Two small pumps hang at the lowest part of a drone's plastic spray tank, one on each side. The tank's wall is thin and uneven, so they can't be screwed to it directly.

- Datum: centre of four M4 rivet nuts in the tank's sloping face; x across, y away from the tank, z up the slope (mm).
- Rivet nuts: x ±44, z ±10. Their heads stand 1 proud of the tank.
- Pumps: 0.13 kg each. Each has an upright foot 4 thick, whose inner face lies at x ±82. M4 holes in it at y = 16, z ±10.
- Both pumps must come off singly for repair.
- Threefold weight in gusts, pump vibration, pesticides, water.
- 1000 a year.

The feet face each other across the tank, so one channel can carry both: its web lies on the rivet nuts and its cheeks meet the feet. Two separate angles would need as many rivet nuts and could sit askew to each other.

I laser-cut it from 3 mm 5052 aluminium, which bends without cracking, and fold it twice with an inside radius of 3 mm. No tooling is needed. It is anodised against the spray.

The web rests on the heads of the rivet nuts, 1 mm off the tank, so the uneven wall doesn't twist it. The cheeks' outer faces are 164 mm apart, to meet the feet. They end at y = 23 mm, which leaves 4.7 mm of metal beyond the pump's holes. The channel is 36 mm wide, which leaves 5.7 mm beside each hole.

All eight holes are 4.5 mm for M4. Each pump has its own two screws and nuts and comes off alone. Three times a pump's weight is only 4 N; stiffness against vibration sets the thickness.

The model, in OpenSCAD:

```openscad
// Pump bracket. A channel on the sump's slope, whose cheeks carry the pumps' feet. The origin lies on the tank's face, 47 mm down the slope from the centre of the rivet nuts.

$fn = 96;
eps = 0.6;

SIDES = [1, -1];  // left, right
CLEAR_4 = 4.5;
LINE_X = 84;
PUMP_FOOT_T = 4;
// on the sump's sloping floor
PUMP_BRACKET = [36, 22];
PUMP_BRACKET_T = 3;
PUMP_UP = 47;
PUMP_BRACKET_X = 44;
PUMP_SCREW = [16, 10];

PUMP_CHEEK_X = LINE_X - PUMP_FOOT_T / 2;
RIVET_HEAD = 1;

wide = PUMP_BRACKET[0];
high = PUMP_BRACKET[1];
t = PUMP_BRACKET_T;
bend = 1.5 * t;  // radius at the middle of the sheet


// A hole along +z, from its mouth at the origin.
module drill(d, depth) {
    translate([0, 0, -eps]) cylinder(d = d, h = depth + eps);
}

// The area within the channel's bends of radius r, up to top.
module trough(r, top) {
    x = PUMP_CHEEK_X - bend - t / 2;
    y = RIVET_HEAD + bend + t / 2;
    hull() {
        for (s = SIDES) translate([s * x, y]) circle(r);
        translate([-x - r, y]) square([2 * (x + r), top - y]);
    }
}

module channel() {
    difference() {
        trough(bend + t / 2, RIVET_HEAD + high);
        trough(bend - t / 2, RIVET_HEAD + high + eps);
    }
}

difference() {
    translate([0, 0, PUMP_UP])
        linear_extrude(wide, center = true) channel();

    for (a = SIDES, b = SIDES)
        translate([a * PUMP_BRACKET_X, RIVET_HEAD, PUMP_UP + b * PUMP_SCREW[1]])
            rotate([-90, 0, 0]) drill(CLEAR_4, t + 1);

    // On the sump's slope: away from the tank, and up.
    for (s = SIDES, b = SIDES)
        translate([s * PUMP_CHEEK_X, PUMP_SCREW[0], PUMP_UP + b * PUMP_SCREW[1]])
            rotate([0, -s * 90, 0]) drill(CLEAR_4, t + 1);
}
```
